Floor of a drone's sensor head, and roof of its battery bay. Datum: aircraft centre, x right, y forward, heights from the floor's underside.

- Supports below take 2.9 mm tapping screws at (0, -100), (0, -40), (0, 20) and (±48, 46.5).
- Battery rails, 3 mm wide, slide in from the rear at x ±24, y -122 to 38. The battery tops lie 3 mm down. Each rail's last 8 mm is 3 mm wider outward. Side load is 20 N each.
- A 40 mm fan hangs below at (0, 94), with screws at (±16, 78).
- At height 6: two radios with holes at (±24, -10) and (±24, 48); sensor bars with holes at (±30, 102.5), (±30, -97) and (±38.5, ±30).
- At height 11: the hood's screws, (±41, -79) and (±41, 80); 25 N in a hard landing.
- Leads rise within x ±32, y 66 to 73.
- The hood's inside is 114 x 261 mm, and foam must seal the joint against rain.
- 20,000 a year.

Nearly everything here is a boss, a rib or a hole at a given spot, so one moulding replaces a plate with many loose spacers. Glass-filled nylon holds tapping screws and stays stiff at 2.2 mm.

The edge follows the hood with a gap of 1.1 mm, which squeezes a 1.5 mm foam strip. Bosses rise to 6 mm for radios and sensor bars and to 11 mm for the hood, each cored for its screw. All point up and stay on one side of the mould.

Under the plate, a pair of 1.6 mm ribs guides each battery rail. They stand 2.5 mm high, half a millimetre short of the battery. They are 3.5 mm apart, for 0.25 mm of play a side, and flare to 12.5 mm at the mouth. The flare opens mostly outward, where it also makes room for the rail's wide end.

A 36 mm hole serves the fan, and a 67 x 8 mm slot passes the leads.

The part in CadQuery (millimetres):

```python
"""Head floor. Its underside lies at z = 113 (BAY_TOP), so take 113 off each z for the brief's heights."""

import math
import cadquery as cq

DRAFT = 1
WALL = 2.2
SKIN = 1.8
SEAL_GAP = 1
PILOT = {2.2: 1.75, 2.9: 2.3}  # cored holes for tapping screws
CLEAR = {2: 2.4, 2.2: 2.6, 2.5: 2.9, 2.9: 3.3, 3: 3.4, 4: 4.5}
SPINE_SCREWS = [(0, y) for y in (-100, -40, 20)]
BULKHEAD_SCREW = (48, 46.5)
BAY_TOP = 113
PACK_SEAM = 24
PACK_RAIL, RAIL_PLAY, RAIL_HEIGHT = 1.5, 0.25, 2.5
GUIDE_MOUTH, GUIDE_THROAT, GUIDE_END, GUIDE_FLARES = -121, -101, 39, (7, -2)  # outward and inward
FAN_Y = 94
FAN = 40
FAN_HOLES = 32
HEAD = [(34, -126, 5), (57, -118, 6), (59, -80, 30), (59, 71, 30), (56, 122, 5), (37, 126, 2), (32, 139, 5)]
FLOOR_TOP, FLOOR_INSET = BAY_TOP + WALL, SKIN + SEAL_GAP + 0.1  # the shell leans in over the seal
BAR_Z = 119
BAR_FRONT, BAR_REAR, BAR_SIDE, BAR_SCREWS = 110, -104.5, 46, 60
HEAD_SCREWS, HEAD_BOSS_Z = [(41, -79), (41, 80)], 124
RADIOS = [(0, -10), (0, 48)]
RADIO_SCREWS = 48
FLOOR_HOLE = (0, 69.2, 67, 8)  # for the head's leads


def whole(half):
    """A symmetric outline from its right half."""
    return [*half, *((-x, *rest) for x, *rest in reversed(half))]


def both(*spots):
    return [(side * x, y) for x, y in spots for side in (1, -1)]


def outline(points, inset, z):
    """A counterclockwise outline through corners (x, y, radius), its edges moved in by inset."""
    spots = [cq.Vector(x, y, 0) for x, y, _ in points]
    wire = cq.Workplane(origin=(0, 0, z))
    for k, spot in enumerate(spots):
        come = (spot - spots[k - 1]).normalized()
        go = (spots[(k + 1) % len(spots)] - spot).normalized()
        turn = math.atan2(come.cross(go).z, come.dot(go))
        corner = spot + cq.Vector(-(come + go).y, (come + go).x, 0) * (inset / (1 + come.dot(go)))
        radius = points[k][2] - math.copysign(inset, turn)
        run = radius * math.tan(abs(turn) / 2)
        start, end = corner - come * run, corner + go * run
        middle = corner + (go - come).normalized() * (radius / math.cos(turn / 2) - radius)
        wire = wire.lineTo(start.x, start.y) if k else wire.moveTo(start.x, start.y)
        wire = wire.threePointArc((middle.x, middle.y), (end.x, end.y))
    return wire.close()


def bosses(diameter, tip, at):
    """Round bosses, rooted in the floor, that narrow by the draft up to the tip."""
    root = BAY_TOP + 1
    height = tip - root
    cone = cq.Solid.makeCone(diameter / 2 + height * math.tan(math.radians(DRAFT)), diameter / 2, height)
    return cq.Workplane(origin=(0, 0, root)).pushPoints(at).eachpoint(lambda place: cone.moved(place), True)


def bores(diameter, start, end, at):
    return cq.Workplane(origin=(0, 0, start)).pushPoints(at).circle(diameter / 2).extrude(end - start)


BAR_HOLES = both(
    (BAR_SCREWS / 2, BAR_FRONT - 7.5),
    (BAR_SCREWS / 2, BAR_REAR + 7.5),
    (BAR_SIDE - 7.5, BAR_SCREWS / 2),
    (BAR_SIDE - 7.5, -BAR_SCREWS / 2),
)
FAN_SCREWS = both((FAN_HOLES / 2, FAN_Y - FAN_HOLES / 2))
RADIO_HOLES = both(*((RADIO_SCREWS / 2, y) for _, y in RADIOS))

# floor plate
floor = outline(whole(HEAD), FLOOR_INSET, BAY_TOP).extrude(WALL)

# a pair of ribs for each pack's rail, flared at the mouth
for side in (1, -1):
    for flare in GUIDE_FLARES:
        x, rib = PACK_SEAM + math.copysign(PACK_RAIL + RAIL_PLAY, flare), math.copysign(1.6, flare)
        flank = [(x + flare, GUIDE_MOUTH), (x, GUIDE_THROAT), (x, GUIDE_END)]
        points = [(side * u, y) for u, y in flank] + [(side * (u + rib), y) for u, y in reversed(flank)]
        floor = floor.union(
            cq.Workplane(origin=(0, 0, BAY_TOP - RAIL_HEIGHT)).polyline(points).close().extrude(RAIL_HEIGHT)
        )

# bosses for tapping screws
floor = (
    floor.union(bosses(2.2 * 2.9, HEAD_BOSS_Z, both(*HEAD_SCREWS)))
    .union(bosses(2.2 * 2.2, BAR_Z, BAR_HOLES + RADIO_HOLES))
    .union(bosses(6.4, BAR_Z, FAN_SCREWS))
    .cut(bores(PILOT[2.9], FLOOR_TOP, HEAD_BOSS_Z, both(*HEAD_SCREWS)))
    .cut(bores(PILOT[2.2], BAY_TOP + 1, BAR_Z, BAR_HOLES + RADIO_HOLES))
    .cut(bores(PILOT[2.9], BAY_TOP, BAR_Z, FAN_SCREWS))
)

# openings through the floor
lead_hole = (
    cq.Workplane(origin=(*FLOOR_HOLE[:2], BAY_TOP))
    .rect(*FLOOR_HOLE[2:])
    .extrude(WALL)
    .edges("|Z")
    .fillet(2)
)
floor = (
    floor.cut(bores(FAN - 4, BAY_TOP, FLOOR_TOP, [(0, FAN_Y)]))
    .cut(bores(CLEAR[2.9], BAY_TOP, FLOOR_TOP, SPINE_SCREWS + both(BULKHEAD_SCREW)))
    .cut(lead_hole)
)

result = floor
```
